At the end of a balancing cylinder's rod, this part hooks onto a lever of a robot's arm. It always pulls, never pushes.

- Lever: a fork about 46 mm wide with a 40 mm pin. Round the pin there is free room to a radius of 50 mm. Thrust washers, 66 mm across and 1.5 to 3 thick, fill the rest of the width.
- Bearing on the pin: a sealed needle bearing, 40 × 62 × 41, greased through its outer ring.
- Rod: 35 mm across, ending 70 mm from the pin's axis, with an M20×1.5 thread in its end.
- Pull: 30 kN at rest and 47 kN at worst, while the part rocks on the pin.
- It works in the open, is hosed daily and is greased by a fitter.
- 500 a year.

The bearing is 41 mm wide, and so is the eye: washers of 2 mm then bring it to 45 in the fork. That makes it a flat part, milled from S355 bar and painted.

The head has a radius of 42 mm, 8 mm clear of the fork's room. Its wall round the bearing is 11 mm. The side drilled for grease is the weakest, with about 380 mm² left, and half of 47 kN puts 62 MPa on it.

From the head the flanks run in at 20° each to a neck 38 mm wide, just over the rod's diameter. The rod butts against it and is drawn up by a threaded stud. The M20×1.5 thread in the eye is 24.5 mm deep, and its drilling stops over 4 mm short of the bearing's bore.

The bore is 61.96 mm, a light press. The grease nipple is a flush one in a shallow seat, so it doesn't touch the fork as the eye rocks.

The model, in build123d:

```python
"""Rod eye."""

import math
from collections import namedtuple
from build123d import *

X, Y, Z = Vector(1, 0, 0), Vector(0, 1, 0), Vector(0, 0, 1)
STOCK = 2
LEAD_IN = 0.5  # chamfer on seats and shaft ends
SEAL_LEAD = 1.2  # on the radius, at 30 degrees, where an O-ring enters a bore
SEATED = 0.02  # press of the bearing's outer ring in the eye, on the radius
PITCH = {3: 0.5, 4: 0.7, 5: 0.8, 6: 1, 8: 1.25, 10: 1.5, 12: 1.75, 16: 2, 20: 2.5}
Seat = namedtuple("Seat", "at axis d high hole kind span", defaults=(0, "face", None))
Hole = namedtuple("Hole", "at along d depth pitch reamed", defaults=(0, False))


def facing(at, z, x=None):
    """A place whose z points along z."""
    z = Vector(z).normalized()
    return Location(Plane(Vector(at), x_dir=x or (Y if abs(z.X) > 0.9 else X - z * z.X), z_dir=z))


def rod(r, a, b):
    a, b = Vector(a), Vector(b)
    return Solid.make_cylinder(r, (b - a).length, Plane(facing(a, b - a)))


def outline(corners, place=Location()):
    """A closed outline through corners (u, v) or (u, v, radius), in the x-y plane of a place."""
    points, spans = [Vector(c[0], c[1]) for c in corners], []
    for k, p in enumerate(points):
        r = corners[k][2] if len(corners[k]) > 2 else 0
        a, b = (points[k - 1] - p).normalized(), (points[(k + 1) % len(points)] - p).normalized()
        half = math.radians(a.get_angle(b)) / 2
        spans.append((p + a * (r / math.tan(half)), p + (a + b).normalized() * (r / math.sin(half) - r), p + b * (r / math.tan(half))) if r else (p,))
    edges = []
    for span, following in zip(spans, spans[1:] + spans[:1]):
        edges += [Edge.make_three_point_arc(*span)] if len(span) > 1 else []
        edges += [Edge.make_line(span[-1], following[0])] if (span[-1] - following[0]).length > 1e-6 else []
    return Wire(edges).moved(place)


def rectangle(u0, u1, v0, v1, r=0):
    return [(u0, v0, r), (u1, v0, r), (u1, v1, r), (u0, v1, r)]


def prism(corners, place, high):
    return Solid.extrude(Face(outline(corners, place)), Plane(place).z_dir * high)


def spun(corners, place=Location()):
    """The solid of a half section (r, z), turned about the z of a place."""
    return Solid.revolve(Face(outline(corners, place * Rot(90, 0, 0))), 360, Axis(place.position, Plane(place).z_dir))


def oblong(at, axis, d, high, span=None):
    if not span:
        return rod(d / 2, at, Vector(at) + axis * high)
    half = Vector(span).length / 2 + d / 2
    return prism(rectangle(-half, half, -d / 2, d / 2, d / 2), facing(at, axis, Vector(span).normalized()), high)


def lead_in(kind):
    """How wide and how deep the chamfer of a seat is."""
    return (SEAL_LEAD, SEAL_LEAD * math.sqrt(3)) if kind == "seal" else (LEAD_IN, LEAD_IN)


def milled(seats):
    cuts = []
    for s in seats:
        r, top, (wide, deep) = s.d / 2, s.high + STOCK + 1, lead_in(s.kind)
        mouth = [(0, 0), (r, 0), (r, s.high - deep), (r + wide, s.high), (r + wide, top), (0, top)]
        cuts.append(spun(mouth, facing(s.at, s.axis)) if s.kind in ("fit", "seal") else oblong(s.at, s.axis, s.d, top, s.span))
    return cuts


def tapped(points, along, d, depth, pitch=None):
    return [Hole(Vector(p), along, d, depth, pitch or PITCH[d]) for p in points]


def tap_drill(hole):
    return round(hole.d - hole.pitch + 0.01, 1) if hole.d <= 13 else round((hole.d - hole.pitch) * 4) / 4


def drilled(holes):
    cuts = []
    for h in holes:
        r, core, end = h.d / 2, tap_drill(h) / 2, h.depth + 3 * h.pitch
        section = [(0, -0.1), (r, -0.1), (r, h.depth), (core, h.depth), (core, end), (0, end + 0.6 * core)] if h.pitch else [(0, -0.1), (r, -0.1), (r, end), (0, end + 0.6 * r)]
        cuts.append(spun(section, facing(h.at, h.along)))
    return cuts


BEARINGS = {"7202": (15, 35, 11), "6201": (12, 32, 10), "6004": (20, 42, 12), "6204": (20, 47, 14), "6005": (25, 47, 12), "6805": (25, 37, 7), "6809": (45, 58, 7), "NA6908": (40, 62, 41)}
ROD_EYE_R = 42
ROD_SOCKET = 70
BEARING_HALF = BEARINGS["NA6908"][2] / 2
ROD_NIPPLE_AT = facing((0, 1 - ROD_EYE_R, 0), -Y, X)
EYE_BORE = (BEARINGS["NA6908"][1] - 2 * SEATED) / 2
EYE_FLANK = math.radians(20)
STUD_IN_EYE = 22
ROD_EYE_OUTLINE = [(x, way * (ROD_EYE_R + x * math.sin(EYE_FLANK)) / math.cos(EYE_FLANK), r) for way in (-1, 1) for x, r in [(-ROD_SOCKET, 1), (ROD_EYE_R, ROD_EYE_R)][::-way]]
ROD_EYE_SEATS = [Seat((0, 0, -BEARING_HALF), Z, 2 * EYE_BORE, 2 * BEARING_HALF, 0, "fit"), Seat(ROD_NIPPLE_AT.position, -Y, 12, 4, 0, "bore")]
ROD_EYE_HOLES = [*tapped([(-ROD_SOCKET, 0, 0)], X, 20, STUD_IN_EYE + 2.5, 1.5), Hole(ROD_NIPPLE_AT.position, Y, 6, 7, 1), Hole(ROD_NIPPLE_AT.position, Y, 3, 12)]

with BuildPart() as eye:
    add(prism(ROD_EYE_OUTLINE, Pos(0, 0, -BEARING_HALF), 2 * BEARING_HALF))
    add(milled(ROD_EYE_SEATS), mode=Mode.SUBTRACT)
    add(drilled(ROD_EYE_HOLES), mode=Mode.SUBTRACT)

result = eye.part
```
